- Job: press on the upper run of a drive chain from above, to take up its slack.
- Datum: midway between two upright M4 rods, 20 apart along the chain, at the chain's upper edge.
- Chain: 05B, 7.8 wide over its pins, middle 10.65 outboard of the rods. Sprocket centres 102 behind and 138 ahead.
- The guide is set on the rods between nuts, from the datum height down to 25 lower as the chain wears.
- Neighbours: motor 9.5 inboard of the rods, hull wall 17 outboard, a rib 27 ahead.
- Load: up to 215 N upward at the lowest setting, if a wheel jams; normally far less.
- Inside a sealed hull, with a little chain grease.
- 120 a year.

Steel chain has to slide over this piece for years with little grease, so I mill it from acetal, which needs no bearing or roller.

The block is 46 mm long, 21 wide and 10 high. Its width runs from 6 mm inboard of the rods to 15 mm outboard. That covers the whole chain and leaves 3.5 mm to the motor and 2 mm to the wall.

At the lowest setting the chain comes in from the rear at about atan(25/86) = 16°. The ends therefore rise by 2.5 mm over 7 mm, or 20°, so the chain never meets an edge. A 10 mm radius blends each ramp into the flat.

Two plain 4.2 mm holes slide on the rods. Nuts above and below hold any height, so the block needs no thread of its own.

The part in build123d (millimetres):

```python
"""Chain guide. The tensioner's shoe, drawn from the side; x runs along the chain, y up and z outward. The origin is the middle of its width, 4.5 outboard of the datum between the rods. It is clamped between nuts on two rods, and bears on the chain's upper run."""

from build123d import *

SIDES = (-1, 1)
Y = (0, 1, 0)
GUIDE_X = 55.5
GUIDE_W = 21
GUIDE_L = 46
GUIDE_T = 10
GUIDE_RAMP = (7, 2.5)
GUIDE_ROD_X = 51
GUIDE_ROD_PITCH = 20


def facing(point, z, x=None):
    return Plane(origin=point, z_dir=z, x_dir=x).location


def spots(points, out):
    """Places for holes in a face that looks along out."""
    return Locations(*[facing(p, out) for p in points])


def drilled(d, depth):
    Cylinder(d / 2, depth, align=(Align.CENTER, Align.CENTER, Align.MAX), mode=Mode.SUBTRACT)


half, (ramp_l, ramp_h) = GUIDE_L / 2, GUIDE_RAMP
with BuildPart() as guide:
    with BuildSketch():
        with BuildLine():
            FilletPolyline((-half, GUIDE_T), (-half, ramp_h), (ramp_l - half, 0), (half - ramp_l, 0), (half, ramp_h), (half, GUIDE_T), radius=(1, 1, 10, 10, 1, 1), close=True)
        make_face()
    extrude(amount=GUIDE_W / 2, both=True)
    with spots([(s * GUIDE_ROD_PITCH / 2, GUIDE_T, GUIDE_ROD_X - GUIDE_X) for s in SIDES], Y):
        drilled(4.2, GUIDE_T)

result = guide.part
```
